- Joins the centre hull of a towed trimaran to its two side hulls, and takes the tow. 150 a year.
- Datum: the boat's centreline, on the deck.
- 1/4-20 screws go down into the centre hull at ±102 mm and the side hulls at ±330 mm, each inside a 10 mm sleeve that carries its clamping force.
- Two rails, 12.7 mm high, are welded to the aft face at ±85 mm.
- Tow eyes at ±308 mm: 1/4-20 bolts pointing forward, 41 mm shank, 8 mm nut, 75 N each.
- A 35 × 20 × 2 mm stiffening tube (9,450 mm⁴ at its holes) lies on top, tied by 2.9 mm tapping screws at ±297 mm. Together they take 87 N m at ±102 mm.
- Fresh and brackish water.

Welding limits this bar: it softens 6063-T6 to about 65 MPa, and the hull screws are only 17 mm from the rails. A stock tube of 25.4 × 12.7 × 1.6 mm, as high as the rails, has 1,860 mm⁴ at its holes. Beside the stiffener it draws about 14 N m of the 87, or 51 MPa. Towing bends it sideways: 75 N at 206 mm from the hull screws is 15.5 N m, which would put 23 MPa on the bar alone. With the 51 MPa that makes 74 MPa at a corner, too much beside the welds. But the stiffener is tied to the bar next to the eyes and bends with it. Sideways it has 31,300 mm⁴ to the bar's 8,480, so the bar draws 3.3 N m, or 5 MPa, and carries 56 MPa in all. The bar must not be towed without its stiffener and tie screws.

It is sawn to 716 mm, which leaves 28 mm beyond the outer screws, and then drilled. At each frame screw the top wall has a 10.2 mm hole and the bottom wall a 7.5 mm one. The sleeve drops through the top and stands on the bottom, so the screw cannot crush the tube.

The 6.8 mm eye holes run through at mid-height. With 25.4 mm of bar and an 8 mm nut, the 41 mm shank is long enough.

The model, in build123d:

```python
"""Front crossbar."""

from build123d import *

SIDES = (-1, 1)  # port, starboard
OUTRIGGER_Y = 330
HULL_SCREW_Y = 102
UNC_HOLE = 6.8
BAR_LENGTH = 716
BAR = (25.4, 12.7, 1.6)  # width, height, wall
FRAME_HOLE = 7.5
SLEEVE_HOLE = 10.2
EYE_Y, TIE_SCREW_Y = 308, 297


def box_tube(width, height, wall, length):
    """Rectangular tube along y, lying on z = 0."""
    with BuildPart() as tube:
        with BuildSketch(Plane.XZ), Locations((0, height / 2)):
            Rectangle(width, height)
            Rectangle(width - 2 * wall, height - 2 * wall, mode=Mode.SUBTRACT)
        extrude(amount=length / 2, both=True)
    return tube.part


def both_sides(y, z=0):
    return Locations(*[(0, s * y, z) for s in SIDES])


def make_aft_crossbar():
    with BuildPart() as bar:
        add(box_tube(*BAR, BAR_LENGTH))
        for y in (HULL_SCREW_Y, OUTRIGGER_Y):
            with both_sides(y, BAR[1]):  # a sleeve drops through the top wall and stands on the bottom one
                CounterBoreHole(FRAME_HOLE / 2, SLEEVE_HOLE / 2, 2 * BAR[2])
    return bar.part


with BuildPart() as bar:
    add(make_aft_crossbar())
    with both_sides(EYE_Y, BAR[1] / 2):
        Cylinder(UNC_HOLE / 2, BAR[0], rotation=(0, 90, 0), mode=Mode.SUBTRACT)
    with both_sides(TIE_SCREW_Y, BAR[1]):
        Hole(2.3 / 2, 2 * BAR[2])

result = bar.part
```
